The base joins a heavy robot arm to its pedestal. Heights are from its foot, places from the upright first axis, x forward. The pedestal has eight M24 threads at (±380, ±250) and (±250, ±380), and 16 mm locating pins at (322, −322) and (−322, 322). On top, at 225 mm, sits an oil-filled reducer with a 360 mm carrier, twelve M16 threads on a 300 mm circle and a 90 mm cable tube through its middle. A 300 by 156 mm connector panel stands at x = −368, centred 128 mm up. At x = −336 a stop 30 mm wide slides ±58 mm sideways on a floor 214 mm up, between buffers 80 long, 36 wide and 96 high that push with 90 kN. A cover closes the track 312 mm up, with four M8 screws at (−336 ± 12, ±181). To zero the first axis, a 4 mm gauge pin on the arm drops into a notch at (165, −197), 229 mm up. Twist reaches 14.5 kNm and tilt 25 kNm. A fork truck must be able to lift it. Yearly need: 2,000.

The shape is a hollow body with openings on most sides, and 2,000 a year pay for a pattern and cores. So it is sand-cast in ductile iron with 13 mm walls, then milled where it mates.

The foot is 830 mm across with cut corners. Only four corner pads are milled and touch the pedestal, so the middle cannot make it rock. With the arm over a corner, tilt pulls the worst M24 with 25 kNm × 0.445 m / 0.828 m² = 13.4 kN.

The top flange is 40 mm thick between its milled faces. The reducer's screws enter from below, a 4 mm recess centres the carrier, and a shallower step inside it takes an O-ring. Oil leaves by a drilled gallery to the neck's outside.

A tower at the rear rises to 312 mm. The stop's track is sunk into it, and pockets at both ends back the buffers. Two tunnels, 130 by 78 mm and 544 mm apart, take the forks.

The part in FreeCAD (millimetres):

```python
"""Base."""

import math
import FreeCAD as App
import Part
from FreeCAD import Vector

PITCH = {3: 0.5, 4: 0.7, 5: 0.8, 6: 1, 8: 1.25, 10: 1.5, 12: 1.75, 14: 1.5, 16: 2, 18: 1.5, 20: 2.5, 24: 3, 27: 2}
CLEAR = {3: 3.4, 4: 4.5, 5: 5.5, 6: 6.6, 8: 9, 10: 11, 12: 13.5, 16: 17.5, 20: 22, 24: 26}
WAYS = {"+X": (1, 0, 0), "-X": (-1, 0, 0), "+Y": (0, 1, 0), "-Y": (0, -1, 0), "+Z": (0, 0, 1), "-Z": (0, 0, -1)}


def facing(way, x=0, y=0, z=0):
    """The plane through a point that looks along one of the six ways."""
    x_dir = Vector(0, 1, 0) if "X" in way else Vector(1, 0, 0)
    z_dir = Vector(*WAYS[way])
    return App.Placement(Vector(x, y, z), App.Rotation(x_dir, z_dir.cross(x_dir), z_dir, "ZXY"))


def shifted(plane, x=0, y=0, z=0):
    """The plane moved along its own axes."""
    return App.Placement(plane.multVec(Vector(x, y, z)), plane.Rotation)


def polar(radius, angle):
    return radius * math.cos(math.radians(angle)), radius * math.sin(math.radians(angle))


def circle(diameter, count, start=0):
    return tuple(polar(diameter / 2, start + 360 * k / count) for k in range(count))


def grid(length, width):
    return tuple((x, y) for x in sorted({-length / 2, length / 2}) for y in sorted({-width / 2, width / 2}))


def solid(profile):
    """Closes an outer profile on its axis."""
    return [(0, profile[0][1]), *profile, (0, profile[-1][1])]


def ring_seat(bore, cord, below=0):
    """The recess that squeezes an O-ring by a fifth: a thick ring lies against its wall, a thin one round a pilot."""
    return round(bore + (2 if cord > 3 else 2.8) * cord, 1), round(below + 0.8 * cord, 1)


XY = App.Placement()
STOCK = 4
DRAFT = 2
LEAD_IN = 0.8
A1_CARRIER_D = 360
O_RINGS = {"A1 face": (193, 3.5), "Tube": (90, 2)}  # bore and cord
BASE_HALF, BASE_CORNER, BASE_FOOT, BASE_PLATE, BASE_GAP = 415, 270, 14, 30, 222
HULL = ((28, 355, 215, 205, 386), (195, 240, 225, 100, 358))  # height, and two corners of a quarter
BASE_WALL, NECK_D = 13, 410
TUNNEL, TUNNEL_Y, TUNNEL_Z = (130, 78), 272, 133
RECESS_X, RECESS_HALF, RECESS_Z = 212, 90, 92
TOWER_BACK, TOWER_FRONT, TOWER_HALF, TOWER_LEDGE, TOWER_TOP = -372, -308, 200, 228, 312
STOP_X, STOP_FLOOR, STOP_LIP, STOP_WIDTH, STOP_LENGTH, STOP_TRAVEL = -336, 214, 16, 30, 60, 58  # the track is sunk into the ledge
FINGER_WIDTH = 24
STOP_BUFFER = (80, 36, 96)
STOP_CORNER = 11
STOP_SQUEEZE = 50
STOP_BUFFER_Y = STOP_TRAVEL + (STOP_LENGTH + STOP_BUFFER[0]) / 2
STOP_WINDOW = 2 * (STOP_TRAVEL + STOP_SQUEEZE) + FINGER_WIDTH + 16
STOP_POCKET = (STOP_BUFFER[0] - 0.5, STOP_BUFFER[1] - 0.5)
A1_FACE = facing("+Z", z=225)
BASE_BOLTS = grid(760, 500) + grid(500, 760)
BASE_PINS = ((322, 322), (-322, -322))
A1_CARRIER_SCREWS, A1_CARRIER_GRIP = circle(300, 12), 40
TUBE_D = 90
DRAIN_ANGLE, DRAIN_FROM, DRAIN_Z = 15, 88, 207
DRAIN_PORT = App.Placement(Vector(*polar(NECK_D / 2 + 1, DRAIN_ANGLE), DRAIN_Z),
                           App.Rotation(Vector(0, 0, 1), Vector(*polar(1, DRAIN_ANGLE), 0)))
# screws: plane, spots, diameter, length and grip
TUBE_SCREWS = (facing("-Z", z=225 - A1_CARRIER_GRIP), circle(112, 4, 45), 6, 20, 8)
BASE_EARTH, EARTH_LUG = (facing("-X", -358, -108, 88), ((0, 0),), 6, 10, 1), (44, 42, 20)  # on a lug in the corner of the panel's window
PANEL = (300, 156)
PANEL_WINDOW = (250, 112)
WINDOW_CORNER = 12
PANEL_SEAT = facing("-X", -368, 0, 128)
GASKET_GAP = 1.6
PANEL_SCREWS = (PANEL_SEAT, grid(278, 134) + grid(0, 134), 6, 16, 4 + GASKET_GAP)
STOP_COVER_SCREWS = (facing("+Z", STOP_X, 0, TOWER_TOP), grid(24, 362), 8, 20, 5)
ZERO = 20
GAUGE_REACH = 27
NOTCH_PLANE = facing("+Z", *polar(257, -30 - ZERO), 256 - GAUGE_REACH)
NOTCH = (5, 2, 4)


def outline(corners, radius=0, z=0):
    """A wire through corners (u, v) or (u, v, radius)."""
    points = [Vector(c[0], c[1], z) for c in corners]
    bends = []
    for k, corner in enumerate(points):
        r = corners[k][2] if len(corners[k]) > 2 else radius
        if not r:
            bends.append((corner, None, corner))
            continue
        back = (points[k - 1] - corner).normalize()
        ahead = (points[(k + 1) % len(points)] - corner).normalize()
        half = back.getAngle(ahead) / 2
        reach = r / math.tan(half)
        middle = corner + (back + ahead).normalize() * (r / math.sin(half) - r)
        bends.append((corner + back * reach, middle, corner + ahead * reach))
    edges = []
    for last, bend in zip(bends, bends[1:] + bends[:1]):
        edges.append(Part.LineSegment(last[2], bend[0]).toShape())
        if bend[1] is not None:
            edges.append(Part.Arc(*bend).toShape())
    return Part.Wire(edges)


def inset(corners, distance):
    """Moves the sides of a convex, counterclockwise outline inward."""
    moved = []
    for k, (u, v) in enumerate(corners):
        u0, v0 = corners[k - 1]
        u1, v1 = corners[(k + 1) % len(corners)]
        a = Vector(v0 - v, u - u0, 0).normalize()
        b = Vector(v - v1, u1 - u, 0).normalize()
        step = (a + b) * (distance / (1 + a.dot(b)))
        moved.append((u + step.x, v + step.y))
    return moved


def outward(shape):
    """Turns a solid's faces outward."""
    if shape.Volume < 0:
        shape.reverse()
    return shape


def oblong(length, width, x=0, y=0):
    return [(x + a * length / 2, y + b * width / 2) for a, b in ((-1, -1), (1, -1), (1, 1), (-1, 1))]


def prism(corners, height, plane=XY, radius=0, taper=0):
    if taper:
        lean = height * math.tan(math.radians(taper))
        top = outline(inset(corners, lean), radius - lean, height)
        shape = Part.makeLoft([outline(corners, radius), top], True, True)
    else:
        shape = Part.Face(outline(corners, radius)).extrude(Vector(0, 0, height))
    shape = outward(shape)
    shape.Placement = plane
    return shape


def turned(profile, plane=XY):
    """Revolves corners (diameter, z) or (diameter, z, radius) about the plane's normal."""
    face = Part.Face(outline([(d / 2, *rest) for d, *rest in profile]))
    shape = outward(face.revolve(Vector(0, 0, 0), Vector(0, 1, 0), 360))
    shape.Placement = plane * App.Placement(Vector(0, 0, 0), App.Rotation(Vector(1, 0, 0), 90))
    return shape


def boss(d, height, plane, over=0, edge=3):
    """A drafted round boss whose top lies over the plane and whose foot lies so far below it."""
    return turned(solid([(d + 2 * (height + over) * math.tan(math.radians(DRAFT)), -height), (d, over, edge)]), plane)


def seat(plane, face, bores=(), over=8):
    """Cutters for a machined face (a diameter, or length and width) with bores (diameter, depth) in it."""
    if isinstance(face, tuple):
        cutters = [prism(oblong(*face), over, plane, 10)]
    else:
        cutters = [turned(solid([(face, 0), (face, over)]), plane)]
    if bores:
        mouth, profile, top = bores[0][0] + 2 * LEAD_IN, [], -LEAD_IN
        for d, depth in bores:
            profile += [(d, top), (d, -depth)]
            top = -depth
        cutters.append(turned(solid([(mouth, 1), (mouth, 0), *profile]), plane))
    return cutters


def drill(plane, spots, d, depth, tap=0, sink=()):
    """Cutters for like holes; tap is the depth of their thread, sink the diameter and depth of a counterbore."""
    profile = [(d, 0), (d, -tap), (d - PITCH[d], -tap), (d - PITCH[d], -depth)] if 0 < tap < depth else [(d, 0), (d, -depth)]
    if sink:
        profile[:1] = [(sink[0], 0), (sink[0], -sink[1]), (d, -sink[1])]
    return [turned(solid(profile), shifted(plane, *spot)) for spot in spots]


def tapped(plane, spots, d, length, grip):
    reach = length - grip
    return drill(plane, spots, d, math.ceil(reach + 5 * PITCH[d]), math.ceil(reach + 2 * PITCH[d]))


def notch(plane):
    mouth, d, depth = NOTCH
    return turned(solid([(mouth + 2, 1), (d, (d - mouth) / 2), (d, -depth)]), plane)


def octagon(a, b, c, d):
    return [(a, -b), (a, b), (c, d), (-c, d), (-a, b), (-a, -b), (-c, -d), (c, -d)]


def hull(wall, bottom):
    """The base's flared body, or with a wall the room in it."""
    (z0, *low), (z1, *high) = HULL
    top = z1 - wall
    wires = []
    for z in (bottom, top):
        sizes = [u + (v - u) * (z - z0) / (z1 - z0) - wall * f for u, v, f in zip(low, high, (1.2, 0.5, 0.6, 1))]
        wires.append(outline(octagon(*sizes), 70 - wall, z))
    body = outward(Part.makeLoft(wires, True, True))
    return body.makeFillet(18 - wall, [e for e in body.Edges if e.CenterOfMass.z > top - 1])


def recess(wall):
    corners = oblong(260, 2 * (RECESS_HALF + wall), RECESS_X + 136 - wall)
    return prism(corners, 130, shifted(XY, z=RECESS_Z - wall), 20 + wall, -3)


def tunnels(wall, reach):
    cutters = []
    for side in (-1, 1):
        corners = oblong(TUNNEL[0] + 8 * wall, TUNNEL[1] + 4 * wall, side * (TUNNEL_Y + 3 * wall), TUNNEL_Z + wall)
        cutters.append(prism(corners, 2 * reach, facing("+X", -reach), 14 + wall))
    return cutters


def base_skin():
    plate = octagon(BASE_HALF, BASE_CORNER, BASE_CORNER, BASE_HALF)
    skin = prism(plate, BASE_FOOT + STOCK, facing("-Z", z=BASE_FOOT), 50, DRAFT)
    gap = [(-BASE_GAP, -STOCK), (BASE_GAP, -STOCK), (BASE_GAP - 6, BASE_FOOT), (6 - BASE_GAP, BASE_FOOT)]
    for side in (facing("+X", -BASE_HALF - 1), facing("-Y", y=BASE_HALF + 1)):
        skin = skin.cut(prism(gap, 2 * BASE_HALF + 2, side))
    skin = skin.fuse(prism(plate, BASE_PLATE - BASE_FOOT, shifted(XY, z=BASE_FOOT), 50, DRAFT)).removeSplitter()
    skin = skin.fuse(hull(0, HULL[0][0])).removeSplitter()
    skin = skin.cut(recess(0))
    wall = oblong(TOWER_FRONT - TOWER_BACK - 2, 2 * TOWER_HALF - 4, (TOWER_FRONT + TOWER_BACK) / 2 + 1)
    for piece in (
        boss(NECK_D, 40, A1_FACE, over=4 + STOCK),
        boss(24, 40, NOTCH_PLANE, over=3, edge=2),
        prism(oblong(220, 2 * TOWER_HALF + 16, TOWER_BACK + 103), TOWER_LEDGE - 28, shifted(XY, z=28), 22, DRAFT),
        prism(wall, TOWER_TOP + STOCK - TOWER_LEDGE, shifted(XY, z=TOWER_LEDGE), 16, DRAFT),
    ):
        skin = skin.fuse(piece).removeSplitter()
    return skin


def base_room():
    room = hull(BASE_WALL, -STOCK - 2)
    for cutter in (*tunnels(BASE_WALL, BASE_HALF), recess(BASE_WALL)):
        room = room.cut(cutter)
    room = room.fuse(prism(oblong(132, 2 * TOWER_HALF - 26, TOWER_BACK + 90), 206, shifted(XY, z=-STOCK - 2), 14, 1)).removeSplitter()
    room = room.fuse(prism(oblong(*PANEL_WINDOW), 60, shifted(PANEL_SEAT, z=-40), WINDOW_CORNER)).removeSplitter()
    room = room.cut(prism(oblong(*EARTH_LUG[:2], -5, 5), EARTH_LUG[2], shifted(BASE_EARTH[0], z=-EARTH_LUG[2]), 8))
    return room.fuse(prism(oblong(PANEL[0] + 24, PANEL[1] + 20), 14, PANEL_SEAT, 10)).removeSplitter()


BASE_CUTS = (
    *(seat(facing("-Z", *spot), (210, 210)) for spot in grid(BASE_HALF + BASE_GAP, BASE_HALF + BASE_GAP)),
    drill(facing("-Z"), BASE_PINS, 16, BASE_PLATE),
    seat(TUBE_SCREWS[0], 340, (ring_seat(*O_RINGS["Tube"]), (TUBE_D + 0.2, 50))),
    drill(TUBE_SCREWS[0], A1_CARRIER_SCREWS, CLEAR[16], A1_CARRIER_GRIP),
    tapped(*TUBE_SCREWS),
    drill(A1_FACE, (polar(DRAIN_FROM, DRAIN_ANGLE),), 10, A1_FACE.Base.z - DRAIN_Z),
    seat(shifted(A1_FACE, z=4), NECK_D + 20, ((A1_CARRIER_D, 4), ring_seat(*O_RINGS["A1 face"], 4))),
    seat(STOP_COVER_SCREWS[0], (90, 2 * TOWER_HALF + 20)),
    drill(shifted(XY, z=BASE_PLATE + 1), BASE_BOLTS, CLEAR[24], BASE_PLATE + 1, 0, (48, 3)),
    tapped(*STOP_COVER_SCREWS),
    seat(NOTCH_PLANE, 32),
    tapped(*PANEL_SCREWS),
    tapped(*BASE_EARTH),
    drill(DRAIN_PORT, ((0, 0),), 14, NECK_D / 2 + 8 - DRAIN_FROM, 14),
)

base = base_skin().cut(base_room())
for cutter in tunnels(0, BASE_HALF):
    base = base.cut(cutter)
for cutters in BASE_CUTS:
    for cutter in cutters:
        base = base.cut(cutter)
base = base.cut(notch(NOTCH_PLANE))

# the track of the trailing stop and the pockets of its buffers
floor = facing("+Z", STOP_X, 0, STOP_FLOOR)
track = prism(oblong(STOP_WIDTH, 2 * STOP_BUFFER_Y), TOWER_TOP - STOP_FLOOR, floor)
for x, y in grid(0, 2 * STOP_BUFFER_Y):
    pocket = prism(oblong(STOP_POCKET[1], STOP_POCKET[0], x, y), TOWER_TOP - STOP_FLOOR, floor, STOP_CORNER)
    track = track.fuse(pocket)
base = base.cut(track.removeSplitter())
base = base.cut(prism(oblong(40, STOP_WINDOW, STOP_X + 20), TOWER_TOP, shifted(XY, z=STOP_FLOOR + STOP_LIP)))

result = base.removeSplitter()
Part.show(result)
```
